A lifting mast has to be bolted onto a pedestal, and this piece is its foot. Datum: the middle of the mast's front face, with y to the rear.

On top stands a welded box, 490 mm wide and 330 mm deep, in 12.7 mm plate. Ribs run 108 mm outward from its front and sides. Underneath is the pedestal's flange, 716 mm wide, from y = -120 to 400. It has an opening from x = -255 to 255 and y = -42 to 302. Its M16 threads are at x = ±40, ±82, ±163 and ±203 on y = -96; at x = ±335 on y = 72 and 204; and at x = ±60 and ±180 on y = 365.

The mast tips forward with 22 kN m and presses down with 21 kN. Six a year, indoors.

The mast's front and side walls stand over the pedestal's opening; only the rear wall is above its flange. The foot must therefore carry their load outward to the bolts, together with the ribs that are welded to it. I make it 19.05 mm thick in S355 and as large as the flange, 716 x 520 mm, so that the ribs end above solid steel.

Sixteen 17.5 mm holes match the threads. Tipping about the front edge, the rear row has a lever of 485 mm, and each of its bolts takes under 9 kN, which is little for an M16.

Inside the box the plate does no work, so a 400 x 240 mm window with 50 mm corners takes out 14 kg. It leaves 32 mm inside each wall. One plasma cut gives outline and window; the holes are drilled, and the edges are broken by 0.4 mm for hands and paint.

The part in build123d (millimetres):

```python
"""Mast foot."""

from build123d import *

T19 = 19.05
CLEAR = {3: 3.2, 4: 4.5, 5: 5.5, 6: 6.6, 8: 9, 10: 11, 12: 13.5, 16: 17.5, 20: 22}
EDGE_BREAK = 0.4  # ground on the cut edges that a hand meets; small pieces are tumbled instead
FLANGE_HALF = 358
FLANGE_FRONT = -120
FLANGE_REAR = 400
FOOT_BOLTS = [(s * x, y) for s in (1, -1) for x, y in ((40, -96), (82, -96), (163, -96), (203, -96), (335, 72), (335, 204), (60, 365), (180, 365))]
MAST_DEPTH = 330
CUT = Mode.SUBTRACT


def panel(x0, x1, y0, y1, r=0, mode=Mode.ADD):
    with Locations(((x0 + x1) / 2, (y0 + y1) / 2)):
        RectangleRounded(x1 - x0, y1 - y0, r, mode=mode) if r else Rectangle(x1 - x0, y1 - y0, mode=mode)


def holes(points, d, mode=CUT):
    with Locations(*points):
        Circle(d / 2, mode=mode)


def break_edges(plate, shoulders=(), ends=()):
    """Chamfers a plate's outline and openings, and the ends of a folded sheet."""
    rims = [edge for face in plate.faces().filter_by(Axis.Z) for edge in face.edges() if not edge.is_closed]
    rims += [edge for end in ends for edge in plate.edges().filter_by(Axis.Z).sort_by_distance((*end, 0))[:2]]
    chamfer([edge for edge in rims if round(edge.center().X, 2) not in shoulders], EDGE_BREAK)


with BuildPart() as p:
    with BuildSketch():
        panel(-FLANGE_HALF, FLANGE_HALF, FLANGE_FRONT, FLANGE_REAR)
        panel(-200, 200, 45, MAST_DEPTH - 45, 50, CUT)
        holes(FOOT_BOLTS, CLEAR[16])
    extrude(amount=T19)
    break_edges(p)

result = p.part
```
